This is the front of a rail-mounted bell transformer's case. Millimetres: x across, y up, z forward from the rail.
- The board's window needs a front 45 high from z 44; limit z 68.
- The base, 35.6 x 80, ends at z 33, and at z 23 to 25 along the middle 45 of its sides. Its lip, 3.5 high and 1.04 in from the outside, runs along the sides and the lower end only. Its screw bosses, 5.45 across at z 33, end at z 35.5 at (0, ±25.5); screws 2.5 x 10. Its wall between line and neutral, 1 thick at x 0 from y -38.5 to -29.55, rises to z 36.5.
- Terminal screws: x ±4.35 and ±13.05 at y 33.7, x ±4.35 at y -33.7. Heads 5.6 across, tops at z 32.8; they must stay in.
- Contact legs, 3 wide, end at z 29.2 at y ±28.2 and must not lift.
- The core lies on a rubber cushion. Its front, 16.5 x 40, must be held down at z 54, which squeezes the cushion by 0.5.
- A label flap, opened by fingernail, hinges at y 9.4, z 60, about x 3.9: pips 1.2 across, 21.6 between tips; tab 4.4 x 1.15, down to z 54.7.
- Finger-safe, flame-retardant.

I mould the cover in PC-ABS V0 with 1.5 mm walls and 0.5° draft, all of it drawn front to back so that a two-plate mould is enough.

The nose measures 45.0 mm at z 44 and narrows forward, so draft never makes it too large for the window. Inside, two forks at y ±14 straddle the core and bear on its front; the case screws thus clamp it.

Over each terminal a tube ends in a 1 mm floor with a 4.5 mm hole. A driver's point passes, but the 5.6 mm head is stopped after 0.2 mm. Six fingers end 0.3 mm above the contact legs.

The rebate for the base's lip is left out at the upper end, so the cover fits one way only. The flap's sockets are cored from inside. Its tab enters a slit with a ramp and rests on a keeper; a groove beside it admits a fingernail.

CAD program (CadQuery, mm):

```python
"""Cover."""

import cadquery as cq
from math import radians, tan

width, height, shoulder = 35.6, 80, 44
nose_height, nose_front, crown = 45, 60, 1.8
summit = nose_front + crown
corner_r, edge_r, hole_edge_r = 0.8, 0.4, 0.2
wall, rib, thin_wall, draft, play = 1.5, 1.3, 1, 0.5, 0.15
seam = 33
groove_pitch = 3.9
groove_sag = 2.4
short_grooves = 2
cheek = seam - short_grooves * groove_pitch  # the cover's cheeks end on the first unbroken groove in the base's sides
cover_back = cheek - groove_sag
cheek_lean = 0.4
base_wall, lap, lap_gap, skirt, lip_end = 2, 3.5, 0.05, 0.9, 27
hole_d, case_screw_y, screw_seat = 5.5, 25.5, 37
boss_d = 6
clear_d = 2.8
boss_top = screw_seat - wall
slope = tan(radians(draft))
label_x, label_w = 3.9, 25.8
label_top, label_bottom, label_floor = 5.8, -0.8, 60.4
hinge_y = 9.4
hinge_z = 60
knuckle_d = 2.8
flap_arm_w = 1
pip_d = 1.2
pip_l = 0.5
socket_l = 1
arm_gap = 0.1
slit_w, slit_low, slit_top = 5, -1.4, 1.2
tab_w = 4.4
keeper_y, keeper_z, keeper_ramp = -0.05, 55.5, 1.6
nail_depth, nail_y, nail_end, nail_land = 1.4, -0.6, -4.1, 15
slot_w = flap_arm_w + pip_l + 2 * arm_gap  # the arms spread in their slots as the pips go in
slot_top, slot_floor = hinge_y + knuckle_d / 2 + play, hinge_z - knuckle_d / 2 - play
land_w = label_w - 2 * slot_w
slots = [(label_x + s * (land_w + slot_w) / 2, (slot_top + label_bottom) / 2) for s in (-1, 1)]
terminal_pitch, terminal_y = 8.7, 33.7
tube_d, keep_d = 7.4, 4.5
strip = 1.21
tongue_z = 20.4
leg_w = 3
leg_y = 27.6
leg_h = 8.8
pocket_l = 5.7
room_y = terminal_y - pocket_l / 2 - rib
leg_back = leg_y - terminal_y
core_z = 30
core_w = 48
stack = 16.5
yoke = core_w / 6
window_h = core_w / 2
core_h = window_h + 2 * yoke
cradle_y = 14
fork_h = 2.5
case_screws = [(0, case_screw_y), (0, -case_screw_y)]
terminals = {  # net: x, and the upper or lower row
    "0V": (-1.5 * terminal_pitch, 1), "8V": (-0.5 * terminal_pitch, 1),
    "12V": (0.5 * terminal_pitch, 1), "24V": (1.5 * terminal_pitch, 1),
    "N": (-0.5 * terminal_pitch, -1), "L": (0.5 * terminal_pitch, -1)}
terminal_places = [(x, row * terminal_y) for x, row in terminals.values()]


def level(z):
    return cq.Workplane("XY", origin=(0, 0, z))


def pins(places, radius, top, bottom):
    """Round pins, which narrow by the draft on their way down."""
    length = top - bottom
    pin = cq.Solid.makeCone(radius, radius - slope * length, length, cq.Vector(0, 0, top), cq.Vector(0, 0, -1))
    return cq.Workplane("XY").pushPoints(places).eachpoint(lambda place: pin.moved(place))


def bars(places, x_size, y_size, top, bottom):
    """Rectangular bars, which narrow by the draft on their way down."""
    shrink = 2 * slope * (top - bottom)
    bar = (
        level(top).rect(x_size, y_size)
        .workplane(offset=bottom - top).rect(x_size - shrink, y_size - shrink)
        .loft(ruled=True)
        .val()
    )
    return cq.Workplane("XY").pushPoints(places).eachpoint(lambda place: bar.moved(place))


def before_seam(gap=0.0, rim=seam):
    """All that lies in front of the joint between base and cover."""
    y = nose_height / 2 + gap
    return (
        cq.Workplane("YZ", origin=(-height, 0, 0))
        .moveTo(cheek_lean - y, cheek - gap)
        .threePointArc((0, cover_back - gap), (y - cheek_lean, cheek - gap))
        .lineTo(y, rim)
        .lineTo(height, rim)
        .lineTo(height, 2 * height)
        .lineTo(-height, 2 * height)
        .lineTo(-height, rim)
        .lineTo(-y, rim)
        .close()
        .extrude(2 * height)
    )


def seam_lip(gap=0.0):
    """The base's lip, which laps the joint along both sides and round the mains end; with a gap, its rebate.
    The cover has no rebate at the bell end, and so goes on one way only"""
    foot = cover_back - 2 * play
    outer, inner = skirt + lap_gap - min(gap, lap_gap), base_wall + slope * (seam - foot) + gap
    outer_x, outer_y = width / 2 - outer, height / 2 - outer
    inner_x, inner_y = width / 2 - inner, height / 2 - inner
    end = lip_end + gap
    return (
        level(foot)
        .polyline([(-outer_x, -outer_y), (outer_x, -outer_y), (outer_x, end), (inner_x, end),
                   (inner_x, -inner_y), (-inner_x, -inner_y), (-inner_x, end), (-outer_x, end)])
        .close()
        .extrude(shoulder - cover_back, taper=draft)
        .cut(before_seam(-lap - gap, seam + lap + gap))
    )


def nose(inset=0.0):
    """The crowned nose, 45 high for a DIN 43880 cover window; with an inset, the room in it."""
    root = nose_height + 2 * slope * (shoulder - cover_back)
    crown_r = ((nose_height / 2) ** 2 + crown ** 2) / (2 * crown)
    barrel = (
        cq.Workplane("YZ", origin=(-width, 0, 0))
        .moveTo(0, summit - crown_r)
        .circle(crown_r - inset)
        .extrude(2 * width)
    )
    return (
        level(cover_back)
        .rect(width - 2 * inset, root - 2 * inset)
        .extrude(shoulder, taper=draft)
        .edges(">>Z[1]").fillet(corner_r)
        .intersect(barrel)
        .faces(">Z").edges().fillet(edge_r)
    )


def cover_form():
    """The cover's outside, with all that is sunk into it from the front."""
    form = (
        level(cover_back)
        .rect(width, height)
        .extrude(shoulder - cover_back, taper=draft)
        .edges(">>Z[1]").fillet(corner_r)
        .faces(">Z").edges().fillet(edge_r)
        .union(nose())
        .intersect(before_seam())
    )
    # screwdriver holes, with a floor that passes the driver's point and keeps the screw in; wells of the case screws
    form = (
        form
        .cut(pins(terminal_places, hole_d / 2, shoulder, seam + thin_wall))
        .cut(level(seam).pushPoints(terminal_places).circle(keep_d / 2).extrude(thin_wall))
        .cut(pins(case_screws, hole_d / 2, shoulder, screw_seat))
    )
    form = (
        form.edges()
        .filter(lambda e: e.geomType() == "CIRCLE" and abs(e.Center().z - shoulder) < play and e.radius() > hole_d / 4)
        .fillet(hole_edge_r)
    )
    form = form.cut(level(boss_top).pushPoints(case_screws).circle(clear_d / 2).extrude(wall))
    # label recess, and slots for the flap's arms
    form = form.cut(
        level(label_floor)
        .moveTo(label_x, (label_top + label_bottom) / 2)
        .rect(label_w, label_top - label_bottom)
        .extrude(summit - label_floor + play)
    )
    form = form.cut(
        level(slot_floor)
        .pushPoints(slots)
        .rect(slot_w, slot_top - label_bottom)
        .extrude(summit - slot_floor + play)
    )
    # slit for the flap's tab; a ramp at its bottom leads onto the keeper
    form = form.cut(
        cq.Workplane("YZ", origin=(label_x - slit_w / 2, 0, 0))
        .polyline([(slit_low, summit), (slit_low, keeper_z + keeper_ramp), (keeper_y, keeper_z), (slit_top, keeper_z),
                   (slit_top, summit)])
        .close()
        .extrude(slit_w)
    )
    # nail groove on both sides of the catch
    for start, end in ((-width / 2, label_x - nail_land / 2), (label_x + nail_land / 2, label_x + label_w / 2)):
        form = form.cut(
            cq.Workplane("YZ", origin=(start, 0, 0))
            .polyline([(play, summit + play), (nail_end, summit), (nail_y, summit - nail_depth)])
            .close()
            .extrude(end - start)
        )
    return form


def cover_room():
    """The hollow of the cover, less what hangs into it"""
    ceiling, core_front = shoulder - wall, core_z + core_w / 2
    room = (
        level(cover_back)
        .rect(width - 2 * wall, height - 2 * wall)
        .extrude(ceiling - cover_back, taper=draft)
        .edges(">>Z[1]").fillet(corner_r)
        .faces(">Z").edges().fillet(edge_r)
        .union(nose(wall))
    )
    # tubes over the terminal screws, screw wells, and a wall before each row of terminals
    tube_profile = cq.Sketch().circle(tube_d / 2).rect(rib, -2 * leg_back - strip).clean()
    tube = level(ceiling).placeSketch(tube_profile).extrude(seam - ceiling, taper=draft).val()
    wall_y = leg_y + strip / 2
    room = (
        room
        .cut(cq.Workplane("XY").pushPoints(terminal_places).eachpoint(lambda place: tube.moved(place)))
        .cut(bars([(0, -wall_y), (0, wall_y)], width, rib, ceiling, seam))
        .cut(pins(case_screws, hole_d / 2 + thin_wall, ceiling, boss_top))
    )
    # notches for the base's bosses
    room = room.union(
        level(seam)
        .pushPoints(case_screws)
        .rect(boss_d - 2 * play, 2 * (room_y + rib - case_screw_y))
        .extrude(boss_top - seam)
    )
    # two forks, by which the case screws clamp the core onto its cushion
    room = (
        room
        .cut(bars([(0, -cradle_y), (0, cradle_y)], width, rib, nose_front, core_front - fork_h))
        .union(level(core_front - fork_h).box(stack + 2 * play, core_h, 2 * fork_h))
    )
    # the wall steps in behind the nail groove, the recess and the slots
    room = (
        room
        .cut(level(label_floor - rib).moveTo(0, nail_y).rect(width, -nail_end).extrude(wall))
        .cut(
            level(label_floor - rib)
            .moveTo(label_x, (label_top + rib) / 2)
            .rect(label_w + 2 * rib, label_top + rib)
            .extrude(wall)
        )
        .cut(
            level(slot_floor - thin_wall)
            .pushPoints(slots)
            .rect(slot_w + 2 * thin_wall, slot_top - label_bottom + 2 * rib)
            .extrude(label_floor - slot_floor + thin_wall)
        )
    )
    # the keeper of the flap's tab hangs under the slit
    keeper_w = keeper_y - slit_low + rib
    keeper_place = (label_x, keeper_y + slope * (label_floor - keeper_z) - keeper_w / 2)
    room = room.cut(bars([keeper_place], tab_w, keeper_w, label_floor, keeper_z - thin_wall))
    # sockets for the flap's pips
    socket_x = (land_w - socket_l) / 2
    return room.union(
        level(hinge_z + (pip_d + play) / 2 - 3 * wall)
        .pushPoints([(label_x - socket_x, hinge_y), (label_x + socket_x, hinge_y)])
        .rect(socket_l, pip_d + play)
        .extrude(3 * wall)
    )


cover = cover_form().cut(cover_room()).cut(seam_lip(lap_gap))
# fingers, just clear of the legs, keep the tongues in their seats
finger_places = [(x, row * (leg_y + strip / 2)) for x, row in terminals.values()]
cover = cover.union(bars(finger_places, leg_w - 2 * play, thin_wall, seam, tongue_z + leg_h + 2 * play))

result = cover
```
